Each shovel arm on the dumper turns on a welded-in hub, 50 mm outside. A cylinder swings the arm through a 20 mm pin, 104.2 mm from the hub's centre. The arm holds the pin's outer end; I need the part that holds the inner end and ties it to the hub. It has 8.9 mm of room along the hub, between a fixed collar and the rod's eye.

It has a second and harder job. With the shovel down it lies against a fixed stop, which touches it from 59 to 95 mm out from the hub's centre; the stop will be set to follow your edge. When the tracks slip in a heap, 7.7 kN pushes on the bucket 783 mm below the hub. Each side takes half, about 3.0 kNm. That happens in daily work. Two per machine: 800 a year.

The stop decides this part, not the cylinder. 3.0 kNm at about 77 mm out is a 39 kN reaction, and all of it must reach the hub.

It is a 6.35 mm S355 plate, which fits the 8.9 mm gap with room on both faces. As thickness is limited, strength has to come from depth: the outline tapers from a 44 mm radius round the hub to 21 mm round the pin. At the hub's edge the plate is 79 mm deep. Bending there is 39 kN × 52 mm / 6,590 mm³ = about 310 MPa, against a yield of 355. That is close enough to ask for a load test.

The straight side between the two radii is the face that meets the stop. The plate is laser cut, with 0.3 mm of play on the hub for a 6 mm fillet weld. The 20 mm pin hole is reamed after welding, so that it lines up with the arm's.

The part in FreeCAD (millimetres):

```python
"""Crank cheek, drawn as it stands on the machine with the shovel raised: y forward, z up.

The hub's centre is at PIVOT, not at the origin; x = 0 is the middle of the plate's thickness.
"""

import FreeCAD as App
import Part
from FreeCAD import Vector
from math import acos, atan2, cos, degrees, radians, sin

T6 = 6.35


def polar(start, length, angle):
    return start + Vector(0, length * cos(radians(angle)), length * sin(radians(angle)))


def bearing_to(a, b):
    return degrees(atan2(b.z - a.z, b.y - a.y))


PIN_D = 20
PIVOT = Vector(-T6 / 2, 528, 1081)
CRANK_PIN = Vector(-T6 / 2, 620, 1032)
CRANK_R = 21
CHEEK_R = 44
SHOVEL_HUB_D = 50

# The straight flanks touch both circles at this angle either side of the centre line.
way = bearing_to(PIVOT, CRANK_PIN)
lean = degrees(acos((CHEEK_R - CRANK_R) / PIVOT.distanceToPoint(CRANK_PIN)))

cheek_a = polar(PIVOT, CHEEK_R, way - lean)
crank_a = polar(CRANK_PIN, CRANK_R, way - lean)
crank_b = polar(CRANK_PIN, CRANK_R, way + lean)
cheek_b = polar(PIVOT, CHEEK_R, way + lean)

outline = Part.Wire([
    Part.LineSegment(cheek_a, crank_a).toShape(),
    Part.Arc(crank_a, polar(CRANK_PIN, CRANK_R, way), crank_b).toShape(),
    Part.LineSegment(crank_b, cheek_b).toShape(),
    Part.Arc(cheek_b, polar(PIVOT, CHEEK_R, way + 180), cheek_a).toShape(),
])
plate = Part.Face(outline).extrude(Vector(T6, 0, 0))

hub_hole = Part.makeCylinder((SHOVEL_HUB_D + 0.3) / 2, T6, PIVOT, Vector(1, 0, 0))
pin_hole = Part.makeCylinder(PIN_D / 2, T6, CRANK_PIN, Vector(1, 0, 0))

result = plate.cut(hub_hole).cut(pin_hole)
Part.show(result)
```
